Drips can fall from hoses and fog outlets onto a circuit board in a robot's head. Design a cover that sheds them past the board.

Take the board's centre, on its top face, as datum. The board is 70 wide (x) and 100 long (y). Four M3 spacers stand on it at x ±26.5, y ±45.5 and end 35 mm above it, with threads in their tops. Plugs and leads fill the space below and leave at the sides.

On the +x side a tank's wall comes to x = 46, and a 9.5 mm pillar stands at x = 42, y = 15.5. On the other three sides there are 20 mm free beyond the board.

The liquid is dilute peroxide or hypochlorous acid. The cover carries no load but itself. It has to come off for access to the board. We build 400 a year.

Apart from one edge, a flat roof is enough, as the drips come from above and the leads need open sides. I rout it from 2 mm ABS V0, which doesn't corrode in peroxide or hypochlorous acid and doesn't conduct. A laser would melt its edges and give off toxic fumes.

The plate is 80 × 120 mm. It overhangs the board by 10 mm at both ends and on the −x side, so a drop that runs off an edge misses the board. On the +x side it stops flush with the board at x = 35. The pillar's near side is at x = 37.2, which leaves about 2 mm; a 10 mm eave there would hit it. With no overhang, a drop running off that edge can cling to the underside and fall on the board. So a strip of ABS V0 is bonded on top along it, 3 mm wide, 5 mm high and 108 mm long, and the water leaves by the other three sides. A puddle on flat ABS stands up to about 4 mm deep, so it stays behind the strip. I saw the strip from 3 mm sheet, with its top sloping inward at 45°, as a drop on a flat top could still run down the outside. It ends where the rounded corners begin, 4 mm beyond the board at each end.

Four 3.4 mm holes take M3 screws into the spacers. The corners are rounded to 6 mm.

The part in build123d (millimetres):

```python
"""Board shield. A roof that sheds drips from nozzles and hoses past the fog board.

z = 0 is its underside, 35 mm above the board's top face; x and y are the board's.
"""

import math
from build123d import *

def sin(degrees):
    return math.sin(math.radians(degrees))


def tan(degrees):
    return math.tan(math.radians(degrees))


def corners(x, y):
    return [(-x, -y), (x, -y), (x, y), (-x, y)]


CLEAR = {3: 3.4, 4: 4.5, 5: 5.5, 6: 6.6, 8: 9, 10: 11}
FOG_W, FOG_L, FOG_HOLES = 70, 100, corners(26.5, 45.5)
SHIELD_T = 2
SHIELD_EAVES = 10
STRIP_W, STRIP_H, STRIP_L = 3, 5, 108  # it ends where the rounded corners begin


def outline(points):
    """A face in XY through corners (x, y) or (x, y, radius)."""
    spots, rim = [Vector(*p[:2]) for p in points], []
    for k, corner in enumerate(spots):
        radius = points[k][2] if len(points[k]) > 2 else 0
        back, on = (spots[k - 1] - corner).normalized(), (spots[(k + 1) % len(spots)] - corner).normalized()
        half = back.get_angle(on) / 2
        crest = corner + (back + on).normalized() * (radius / sin(half) - radius) if radius else None
        rim.append((corner + back * (radius / tan(half)), crest, corner + on * (radius / tan(half))))
    edges = []
    for (start, crest, end), (following, _, _) in zip(rim, rim[1:] + rim[:1]):
        edges += [Edge.make_three_point_arc(start, crest, end)] if crest is not None else []
        edges += [Edge.make_line(end, following)] if (following - end).length > 1e-6 else []
    face = Face(Wire(edges))
    return face if face.normal_at().Z > 0 else -face


def panel(width, low, high, radius=0, middle=0):
    """A rectangle from low to high along y."""
    return outline([(middle + side * width / 2, y, radius) for side, y in ((-1, low), (1, low), (1, high), (-1, high))])


def holes(diameter, spots=((0, 0),), on=Plane.XY, depth=None):
    """Holes at spots of a plane or place: through, or to depth on both sides of it."""
    with Locations(on), Locations(*spots):
        Hole(diameter / 2, depth)


with BuildPart() as shield:
    extrude(panel(FOG_W + SHIELD_EAVES, -FOG_L / 2 - SHIELD_EAVES, FOG_L / 2 + SHIELD_EAVES, 6, -SHIELD_EAVES / 2), SHIELD_T)
    # Bonded on the edge that has no eave; its top slopes inward at 45 degrees
    edge, top = FOG_W / 2, SHIELD_T + STRIP_H
    extrude(Plane.XZ * outline([(edge - STRIP_W, SHIELD_T), (edge, SHIELD_T), (edge, top), (edge - STRIP_W, top - STRIP_W)]), STRIP_L / 2, both=True)
    holes(CLEAR[3], FOG_HOLES)

result = shield.part
```
